It hangs under a trolley's frame and holds one bearing of a driven axle. Datum: the bearing's centre.

- Bearing: 160 mm outside, 40 wide. In one position it is located by a 5 mm ring on each side; in the other it must float 5 mm each way. It needs a way in for grease, M10 x 1.
- A cover goes on each side: spigot 160 mm, 10 long; six M10 screws on 188 mm; 18.4 mm high with its screw heads.
- The frame's seat, with a shim on it, is 225 mm above, 440.8 mm long between shoulders, with M20 threads at 146 and 192 mm to each side. The bolts are made for a grip of 40 mm.
- The wheel's side turns 60 mm from the bearing's middle. The floor is 175 mm below; keep 50 mm free.
- Load: 63 kN upward, 6 kN lengthwise.
- 240 a year.

A ring, a pedestal and a wide foot in one piece suit sand-cast steel at 240 a year. The casting has 1 degree of draft from its middle, 3 mm of stock on the faces and foot, and up to 5 mm in the bore.

The bore is straight, 160 mm, and 70 mm wide: 40 for the bearing, 10 for each spigot and 5 on each side. Rings fill those 5 mm in one position and are left out in the other, so one housing serves both. With its cover on, it stays 6.6 mm from the wheel.

The ring is 220 mm outside, 65 mm above the floor. The pedestal is pocketed from both sides down to a 28 mm web. That leaves 9,100 mm², and 63 kN gives 7 MPa. The foot is 440 mm long, so the seat's shoulders take lengthwise blows before the bolts do. Bolt seats are milled to the 40 mm grip.

The bearing's seat is ground last. Four small holes in the web hold the casting for milling.

The model, in FreeCAD:

```python
"""Bearing housing, about the bearing's centre: x runs lengthwise, y up to the frame and z along the axle."""

import math
import FreeCAD as App
import Part
from FreeCAD import Vector

SIDES = (-1, 1)  # left, right; near, far
UP = Vector(0, 0, 1)  # +z, which here runs along the axle
RIGHT = Vector(1, 0, 0)
PITCH = {3: 0.5, 4: 0.7, 5: 0.8, 6: 1, 8: 1.25, 10: 1.5, 12: 1.75, 16: 2, 20: 2.5, 30: 3.5}  # ISO coarse threads
LEAD_IN = 1
DISH_DRAFT = 5
ROLLER_D = 160
HOUSING_D, HOUSING_W, HOUSING_H, FOOT_L, FOOT_T, CAST_DRAFT, CAST_R, CAST_STOCK = 220, 70, 225, 440, 42, 1, 8, 3
FOOT_BOLTS, FOOT_HOLE, FOOT_GRIP, FOOT_SEAT_X, FOOT_SEAT_R = (-192, -146, 146, 192), 22, 40, 126, 10
POCKET, POCKET_Y, HOUSING_WEB = (150, 68), 148, 28
HOUSING_TOOLING = [(x, POCKET_Y + s * 12) for x in (-50, 50) for s in SIDES]
COVER_CIRCLE = 188
COVER_SCREWS = 6
COVER_TAP = (10, 22)
NIPPLE_D = 10  # M10 x 1
TOOLING_D = 6.6


def circle_of(d, count, start=0):
    angles = [math.radians(start + k * 360 / count) for k in range(count)]
    return [(d / 2 * math.cos(a), d / 2 * math.sin(a)) for a in angles]


def tapped_hole(d, depth):
    """A blind thread that goes down from z = 0, drilled three pitches deeper."""
    thread = Part.makeCylinder(d / 2, depth, Vector(0, 0, -depth))
    drill = Part.makeCylinder((d - PITCH[d]) / 2, 3 * PITCH[d], Vector(0, 0, -depth - 3 * PITCH[d]))
    return thread.fuse(drill)


COVER_SPOTS = circle_of(COVER_CIRCLE, COVER_SCREWS, 30)


def housing_outline(stock, inset, z):
    """Outline of ring, pedestal and foot at height z, drawn in by the draft's inset."""
    r = HOUSING_D / 2 - inset
    end = FOOT_L / 2 + stock - inset
    top = HOUSING_H + stock - inset
    under = HOUSING_H - FOOT_T + inset
    corner_r = CAST_R + inset
    cx, cy = r + corner_r, under - corner_r
    c = corner_r * math.sqrt(0.5)
    p = [
        Vector(r, 0, z),
        Vector(r, cy, z),
        Vector(cx - c, cy + c, z),
        Vector(cx, under, z),
        Vector(end, under, z),
        Vector(end, top, z),
    ]
    q = [Vector(-v.x, v.y, v.z) for v in p]
    return Part.Wire([
        Part.makeLine(p[0], p[1]),
        Part.Arc(p[1], p[2], p[3]).toShape(),
        Part.makeLine(p[3], p[4]),
        Part.makeLine(p[4], p[5]),
        Part.makeLine(p[5], q[5]),
        Part.makeLine(q[5], q[4]),
        Part.makeLine(q[4], q[3]),
        Part.Arc(q[3], q[2], q[1]).toShape(),
        Part.makeLine(q[1], q[0]),
        Part.Arc(q[0], Vector(0, -r, z), p[0]).toShape(),
    ])


def pocket_outline(inset, z):
    """Rounded rectangle of the pocket at height z, drawn in by the draft's inset."""
    dx, dy = POCKET[0] / 2 - 20, POCKET[1] / 2 - 20
    corners = [(dx, dy), (-dx, dy), (-dx, -dy), (dx, -dy)]
    arcs = [
        Part.makeCircle(20 - inset, Vector(x, POCKET_Y + y, z), UP, 90 * k, 90 * k + 90)
        for k, (x, y) in enumerate(corners)
    ]
    edges = []
    for k, arc in enumerate(arcs):
        following = arcs[(k + 1) % 4]
        edges += [arc, Part.makeLine(arc.Vertexes[-1].Point, following.Vertexes[0].Point)]
    return Part.Wire(edges)


def housing_casting(stock):
    """Ring, pocketed pedestal and foot, with draft from the middle and stock on faces, foot and bore."""
    height = HOUSING_W / 2 + stock
    inset = height * math.tan(math.radians(CAST_DRAFT))
    half = Part.makeLoft([housing_outline(stock, 0, 0), housing_outline(stock, inset, height)], True, True)
    bore_r = ROLLER_D / 2 - stock - 2
    half = half.cut(Part.makeCone(bore_r, bore_r + inset, height))

    floor = HOUSING_WEB / 2
    inset = (height - floor) * math.tan(math.radians(DISH_DRAFT))
    pocket = Part.makeLoft([pocket_outline(inset, floor), pocket_outline(0, height)], True, True)
    floor_edges = [e for e in pocket.Edges if all(abs(v.Z - floor) < 0.001 for v in e.Vertexes)]
    pocket = pocket.makeFillet(CAST_R, floor_edges)
    half = half.cut(pocket)
    return half.fuse(half.mirror(Vector(), UP)).removeSplitter()


part = housing_casting(CAST_STOCK)
part = part.common(
    Part.makeBox(FOOT_L, 2 * HOUSING_H, HOUSING_W, Vector(-FOOT_L / 2, -HOUSING_H, -HOUSING_W / 2))
)
part = part.cut(Part.makeCylinder(ROLLER_D / 2, 2 * HOUSING_W, Vector(0, 0, -HOUSING_W)))
bore_edges = [
    e for e in part.Edges if isinstance(e.Curve, Part.Circle) and abs(e.Curve.Radius - ROLLER_D / 2) < 0.01
]
part = part.makeChamfer(LEAD_IN, bore_edges)

thread = tapped_hole(*COVER_TAP)
threads = [thread.translated(Vector(x, y, HOUSING_W / 2)) for x, y in COVER_SPOTS]
near_thread = thread.mirror(Vector(), UP)
threads += [near_thread.translated(Vector(x, y, -HOUSING_W / 2)) for x, y in COVER_SPOTS]
part = part.cut(threads)

seat_y = HOUSING_H - FOOT_GRIP - FOOT_SEAT_R
seat_end = FOOT_L / 2 + FOOT_SEAT_R
a = Vector(FOOT_SEAT_X, seat_y + FOOT_SEAT_R, -HOUSING_W)
b = Vector(FOOT_SEAT_X - FOOT_SEAT_R, seat_y, -HOUSING_W)
c = Vector(FOOT_SEAT_X, seat_y - FOOT_SEAT_R, -HOUSING_W)
d = Vector(seat_end, seat_y - FOOT_SEAT_R, -HOUSING_W)
e = Vector(seat_end, seat_y + FOOT_SEAT_R, -HOUSING_W)
seat_outline = Part.Wire([
    Part.Arc(a, b, c).toShape(),
    Part.makeLine(c, d),
    Part.makeLine(d, e),
    Part.makeLine(e, a),
])
seat = Part.Face(seat_outline).extrude(Vector(0, 0, 2 * HOUSING_W))
part = part.cut([seat, seat.mirror(Vector(), RIGHT)])

holes = [
    Part.makeCylinder(FOOT_HOLE / 2, FOOT_GRIP, Vector(x, HOUSING_H - FOOT_GRIP, 0), Vector(0, 1, 0))
    for x in FOOT_BOLTS
]
holes += [
    Part.makeCylinder(TOOLING_D / 2, HOUSING_W, Vector(x, y, -HOUSING_W / 2)) for x, y in HOUSING_TOOLING
]
# way for the grease
holes.append(
    Part.makeCylinder(
        NIPPLE_D / 2, (HOUSING_D - ROLLER_D) / 2 + 4, Vector(HOUSING_D / 2 + 2, 0, 0), Vector(-1, 0, 0)
    )
)
part = part.cut(holes)

result = part
Part.show(result)
```
